Chassis and front shield of a hot-swap tray for one 2.5-inch drive; 200,000 a year. In mm: x right and z up from the tray's centre, y back from the housing's front face.

- Drive: 69.85 ±0.25 wide, square-edged; left side x −37.3, base z −7.1, rear end y 212, or 13.4 or 51.2 further forward with an adapter board behind it. M3 side holes 14 and 90.6 from its rear end, so in the three places: z −4.1, y 70.2, 108, 121.4, 146.8, 184.6, 198. M3 base holes at the same y, 61.72 apart.
- Rails: outside x ±37.9, slid 2.2 back into place. Ledges 0.85 thick end at y 97.2, 206.2 (z −3.5); left also 68.2, 198.7 (z 5.3). The right rail moves 0.5 inward; its 7.6 bosses meet the drive's holes.
- Two light pipes: outside the left wall from y 61.5 back, stepping inward ahead of that; z −0.5 to 3.5 as far forward as y 46, then spreading to ±5.8. They pass the front wall outside x −36.9. Their pegs, 1.3 across, are pressed into the wall: y 78, 188; z 0.3, 2.7.
- Housing: bears at y 31.1; two 2.2 screws, x ±31, z 0; 255 N along y.
- Shield fingers, of a 0.1 thick EMI spring on the front wall's face: ten above, ten below, pitch 7.7, tips 5.2 wide, the end ones 4 (cut back 1.2 on the outside), y 40–44.5.
- Air 0.5 l/s; shield holes at most 5. Height within z ±8.2.

Only 1.1 mm is free below the drive, and the part must also conduct. Galvanised steel DX51D, 0.6 thick, does both, and a progressive die makes it in one piece.

The drive rests on the border of a field sunk 0.3, which stiffens the floor and stays inside the height. The left bend's 0.5 radius would lift a square edge, so the floor steps down 0.3 beside it. A quite sharp edge still stops 0.04 short of the wall, which the floating right rail allows.

Lanced hooks hold the rails' ledges. The right wall stands 0.5 further in, to let its rail follow a narrow drive, and has notches long enough for the bosses to enter 2.2 forward. Screw holes are slots with ±0.4 of room for the rails' scatter.

The front wall has 72 holes of 1.8, 183 mm² in all, far below the 5 mm limit. It folds back into a strip whose windows, like those in the floor, clear each finger by 0.25 a side. The floor has 82 vents and the rear stays open for the connector.

The part in FreeCAD (millimetres):

```python
"""Pan."""

import math

import FreeCAD as App
import Part
from FreeCAD import Vector

WIDTH, HEIGHT, LENGTH = 80, 16, 212
SIDE, TOP = WIDTH / 2, HEIGHT / 2
PLAY = 0.1
SHEET, BEND_R, CORNER_R = 0.6, 0.5, 1
PAN_IN, PAN_Z = 37.3, 7.7
FLOOR = SHEET - PAN_Z
WALLS_FROM, LEFT_WALL, RIGHT_WALL, RELIEF_X = 49.5, 7.2, 2.6, {-1: 34.6, 1: 36}
GUTTER_X = -36.5, -35.9  # the floor steps down here, so that the left wall's bend doesn't lift the drive's edge
TAKE_UP = {-1: 0, 1: 0.5}  # the right rail floats so far off its wall, and the screws draw it in to the drive
DIP_TO, DIP_Z = 63.5, -1.2  # the left wall dips where the light pipes step inward
NOSE_Y, NOSE_X, NOSE_TO = 31.1, 36.5, 33.5  # front wall
STRIP_X, STRIP_TO = 37.7, 48.3  # cross strip
JOGGLE_Y, JOGGLE_RUN, JOGGLE = 35.3, 1.3, 0.2
VENT_L, VENT_W, VENT_Y, VENT_PITCH, VENT_COUNT = 9, 3.8, 192, 11.75, 12
VENT_ROWS, OUTER_ROW, OUTER_VENTS = (5, 11.5, 18), 24.5, (2, 3, 5, 8, 9)
SHIELD_D, SHIELD_ACROSS, SHIELD_UP, SHIELD_GROUP = 1.8, 2.5, 2.9, 14
KEYHOLES, KEYHOLE_W, KEYHOLE_L, SPARE_HOLE = [(-25.2, 205), (29.8, 205)], 1.8, 4.5, (-31.5, 207.7)
LANCE_W = 2
LANCE_L = 5
LANCE_H = 1.6
RAIL_SLIDE = 2.2
LOW_LANCES, HIGH_LANCES = [(99.5, -3.5), (208.5, -3.5)], [(70.5, 5.3), (201, 5.3)]  # y of the root, z
LANCES = {-1: LOW_LANCES + HIGH_LANCES, 1: LOW_LANCES}
DRIVE_ROOM, DRIVE_HOLES, HOLE_SPAN, HOLE_UP = 70.2, (14, 90.6), 61.72, 3
DRIVE_SHIFTS = (0, 13.4, 51.2)  # the forward places leave room for an adapter board
BASE_HOLE = 4
SIDE_HOLE = 3.2
GROWTH = 0.4  # room along the pan for the long mouldings' scatter and warming
DRIVE_X, HOLE_Z = DRIVE_ROOM / 2 - PAN_IN, FLOOR + HOLE_UP
HOLE_XS = [DRIVE_X - HOLE_SPAN / 2, DRIVE_X + HOLE_SPAN / 2]
HOLE_YS = sorted(LENGTH - hole - shift for hole in DRIVE_HOLES for shift in DRIVE_SHIFTS)
BASE_HOLES = [(x, y) for x in HOLE_XS for y in HOLE_YS] + [(HOLE_XS[1], sum(HOLE_YS[-2:]) / 2), SPARE_HOLE, *KEYHOLES]
FIELD_DEPTH, FIELD_R, FIELD_WEB, SCALLOP_R = 0.3, 1.2, 1.6, 4
FIELD_X, FIELD_Y, LOBE_X, REAR_LOBE = 27.1, (57, 199.6), 31.7, (-21.4, 24.6, 207)
SCALLOPS = [FIELD_Y[0] - SCALLOP_R, *HOLE_YS]
FIELDS = [(DRIVE_X - FIELD_X, DRIVE_X + FIELD_X, *FIELD_Y), (*REAR_LOBE[:2], FIELD_Y[1] + FIELD_WEB, REAR_LOBE[2])]
FIELDS += [(*sorted(DRIVE_X + side * x for x in (FIELD_X + FIELD_WEB, LOBE_X)), a + SCALLOP_R, b - SCALLOP_R)
           for side, ys in ((-1, SCALLOPS), (1, SCALLOPS[:-1])) for a, b in zip(ys, ys[1:])]
VENTS = [(DRIVE_X + side * row, VENT_Y - k * VENT_PITCH) for k in range(VENT_COUNT) for side in (-1, 1)
         for row in VENT_ROWS + (OUTER_ROW,) * (k in OUTER_VENTS)]
SHIELD_HOLES = [((group - 1.5) * SHIELD_GROUP + (i - 2) * SHIELD_ACROSS, (j - 1.5 + i % 2 / 2) * SHIELD_UP)
                for group in range(4) for i in range(5) for j in range(4 - i % 2)]
FINGERS = 10
FINGER_PITCH = 7.7
TIP_W = 5.2
END_TIP_W = 4
WINDOW_Y, TIP_GAP = (39.3, 44.8), 0.25
FINGER_XS = [(k - (FINGERS - 1) / 2) * FINGER_PITCH for k in range(FINGERS)]
END_TIP_X = FINGER_XS[-1] - (TIP_W - END_TIP_W) / 2
TIPS = [(-END_TIP_X, END_TIP_W), *[(x, TIP_W) for x in FINGER_XS[1:-1]], (END_TIP_X, END_TIP_W)]
MID_X = PAN_IN + SHEET / 2
MID_Y = NOSE_Y + SHEET / 2
MID_Z = PAN_Z - SHEET / 2
PAN_PATH = [(-MID_X, LEFT_WALL), (-MID_X, -MID_Z - FIELD_DEPTH), (GUTTER_X[0], -MID_Z - FIELD_DEPTH), (GUTTER_X[1], -MID_Z),
            (MID_X - TAKE_UP[1], -MID_Z), (MID_X - TAKE_UP[1], RIGHT_WALL)]
NOSE_PATH = [(WALLS_FROM, -MID_Z), (MID_Y, -MID_Z), (MID_Y, MID_Z), (JOGGLE_Y, MID_Z),
             (JOGGLE_Y + JOGGLE_RUN, MID_Z + JOGGLE), (STRIP_TO, MID_Z + JOGGLE)]
PEG_HOLE = 1.2
PEG_YS = (78, 188)
LAMP_Z = 5
FAULT_PIPE, READY_PIPE = (LAMP_Z, 2.7), (-LAMP_Z, 0.3)  # z at the tray's front, z along the left wall
BOSS_D = 7.6
BOSS_GAP = BOSS_D / 2 + GROWTH
SCREW_X = 31
SCREW_HOLE = 2.6


def rounded(centres, r):
    """A face around two or four arc centres, counterclockwise from the lower right."""
    sweep = 360 / len(centres)
    arcs = [Part.makeCircle(r, Vector(u, v, 0), Vector(0, 0, 1), k * sweep - 90, (k + 1) * sweep - 90)
            for k, (u, v) in enumerate(centres)]
    edges = []
    for arc, following in zip(arcs, arcs[1:] + arcs[:1]):
        edges += [arc, Part.makeLine(arc.Vertexes[-1].Point, following.Vertexes[0].Point)]
    return Part.Face(Part.Wire(edges))


def patch(u0, u1, v0, v1, r):
    """A rounded rectangle between limits."""
    return rounded([(u1 - r, v0 + r), (u1 - r, v1 - r), (u0 + r, v1 - r), (u0 + r, v0 + r)], r)


def slot(u, v, length, width):
    """A slot around its centre, with its overall length along u."""
    reach = (length - width) / 2
    return rounded([(u + reach, v), (u - reach, v)], width / 2)


def block(x0, x1, y0, y1, z0, z1):
    """A box between limits."""
    corner = Vector(min(x0, x1), min(y0, y1), min(z0, z1))
    return Part.makeBox(abs(x1 - x0), abs(y1 - y0), abs(z1 - z0), corner)


def at_x(x, face):
    """The face set up in the y-z plane at x."""
    return face.rotated(Vector(0, 0, 0), Vector(1, 1, 1), 120).translated(Vector(x, 0, 0))


def at_y(y, face):
    """The face set up in the x-z plane at y."""
    return face.rotated(Vector(0, 0, 0), Vector(1, 0, 0), 90).translated(Vector(0, y, 0))


def at_z(z, face):
    return face.translated(Vector(0, 0, z))


def bent(path, thickness, radius):
    """A band of even thickness along a middle line, with that radius inside its bends."""
    middle = [Vector(u, v, 0) for u, v in path]
    band = []
    for line in (middle, middle[::-1]):  # up one side and back down the other
        runs = [(b - a).normalize() for a, b in zip(line, line[1:])]
        sides = [Vector(-run.y, run.x, 0) * (thickness / 2) for run in runs]
        start, end = line[0] + sides[0], line[-1] + sides[-1]
        for k, corner in enumerate(line[1:-1]):
            turn = runs[k].getAngle(runs[k + 1])
            setback = (radius + thickness / 2) * math.tan(turn / 2)
            a = corner - runs[k] * setback + sides[k]
            b = corner + runs[k + 1] * setback + sides[k + 1]
            bulge = (runs[k] - runs[k + 1]).normalize() * ((b - a).Length / 2 * math.tan(turn / 4))
            band += [Part.LineSegment(start, a), Part.Arc(a, (a + b) * 0.5 + bulge, b)]
            start = b
        band += [Part.LineSegment(start, end), Part.LineSegment(end, line[-1] - sides[-1])]
    return Part.Face(Part.Wire([piece.toShape() for piece in band]))


def lance_tip(root, height=LANCE_H):
    return root - LANCE_L + height * (2 ** 0.5 - 1)


def shield_holes(y, depth):
    """Vents and screw holes, alike in the pan's front wall and the EMI spring."""
    holes = [(x, z, SHIELD_D) for x, z in SHIELD_HOLES] + [(-SCREW_X, 0, SCREW_HOLE), (SCREW_X, 0, SCREW_HOLE)]
    return [Part.makeCylinder(d / 2, depth, Vector(x, y, z), Vector(0, -1, 0)) for x, z, d in holes]


pan = at_y(LENGTH, bent(PAN_PATH, SHEET, BEND_R)).extrude(Vector(0, WALLS_FROM - LENGTH, 0))
pan = pan.cut(block(-SIDE, -NOSE_X, WALLS_FROM, DIP_TO, DIP_Z, TOP))
corners = [edge for edge in pan.Edges if edge.BoundBox.XLength > PLAY and edge.CenterOfMass.z > DIP_Z - PLAY]
pan = pan.makeFillet(CORNER_R, corners)
pan = pan.fuse(at_x(-STRIP_X, bent(NOSE_PATH, SHEET, BEND_R)).extrude(Vector(2 * STRIP_X, 0, 0)))

for side in (-1, 1):  # bend reliefs
    pan = pan.cut(block(side * NOSE_X, side * SIDE, 0, NOSE_TO, -TOP, TOP))
    pan = pan.cut(block(side * RELIEF_X[side], side * SIDE, STRIP_TO, WALLS_FROM, -TOP, 0))

# for the drive screws and the pipes' pegs
side_slots = [slot(y, HOLE_Z, 2 * GROWTH + SIDE_HOLE, SIDE_HOLE) for y in HOLE_YS]
side_slots += [slot(PEG_YS[1], z, 2 * GROWTH + PEG_HOLE, PEG_HOLE) for _, z in (FAULT_PIPE, READY_PIPE)]
peg_holes = [Part.makeCylinder(PEG_HOLE / 2, SIDE - PAN_IN, Vector(-SIDE, PEG_YS[0], z), Vector(1, 0, 0))
             for _, z in (FAULT_PIPE, READY_PIPE)]
pan = pan.cut([at_x(-SIDE, face).extrude(Vector(SIDE - PAN_IN, 0, 0)) for face in side_slots] + peg_holes)

# the bosses go in forward of their places
boss_ways = [patch(y - BOSS_GAP - RAIL_SLIDE, y + BOSS_GAP, -HEIGHT, HOLE_Z + BOSS_GAP, BOSS_D / 2) for y in HOLE_YS]
pan = pan.cut([at_x(RELIEF_X[1], way).extrude(Vector(SIDE, 0, 0)) for way in boss_ways])

for side, lances in LANCES.items():  # hooks for the rails
    root, out, height = side * (MID_X - TAKE_UP[side]), side * (MID_X + LANCE_H), LANCE_H + TAKE_UP[side]
    for y, z in lances:
        hook = [(root, y + SHEET), (root, y), (out, y - height), (out, lance_tip(y, height))]
        pan = pan.cut(
            block(root - SHEET / 2, root + SHEET / 2, y - LANCE_L, y, z - LANCE_W / 2, z + LANCE_W / 2)
        ).fuse(at_z(z - LANCE_W / 2, bent(hook, SHEET, PLAY)).extrude(Vector(0, 0, LANCE_W)))

# the sunk field
fields = []
for x0, x1, y0, y1 in FIELDS:
    outline = patch(x0 - FIELD_DEPTH, x1 + FIELD_DEPTH, y0 - FIELD_DEPTH, y1 + FIELD_DEPTH, FIELD_R + FIELD_DEPTH)
    field = at_z(-PAN_Z - FIELD_DEPTH, outline).extrude(Vector(0, 0, SHEET))
    rim = [edge for edge in field.Edges if edge.CenterOfMass.z < -PAN_Z - FIELD_DEPTH + PLAY]
    fields.append(field.makeChamfer(FIELD_DEPTH, rim))
pan = pan.fuse(fields)
pan = pan.cut([field.translated(Vector(0, 0, SHEET)) for field in fields])

# the floor's openings, and the fingers' windows above and below
slits = [patch(x - KEYHOLE_W / 2, x + KEYHOLE_W / 2, y, y + KEYHOLE_L, SHEET) for x, y in KEYHOLES]
windows = [patch(x - width / 2 - TIP_GAP, x + width / 2 + TIP_GAP, *WINDOW_Y, SHEET / 2) for x, width in TIPS]
through = Vector(0, 0, 2 * HEIGHT)
vent = slot(0, 0, VENT_L, VENT_W).rotated(Vector(0, 0, 0), Vector(0, 0, 1), 90).extrude(through)
pan = pan.cut([vent.translated(Vector(x, y, -HEIGHT)) for x, y in VENTS])
pan = pan.cut([Part.makeCylinder(BASE_HOLE / 2, 2 * HEIGHT, Vector(x, y, -HEIGHT)) for x, y in BASE_HOLES])
pan = pan.cut([at_z(-HEIGHT, face).extrude(through) for face in slits + windows])

pan = pan.cut(shield_holes(NOSE_TO, NOSE_TO))

result = pan.removeSplitter()
Part.show(result)
```
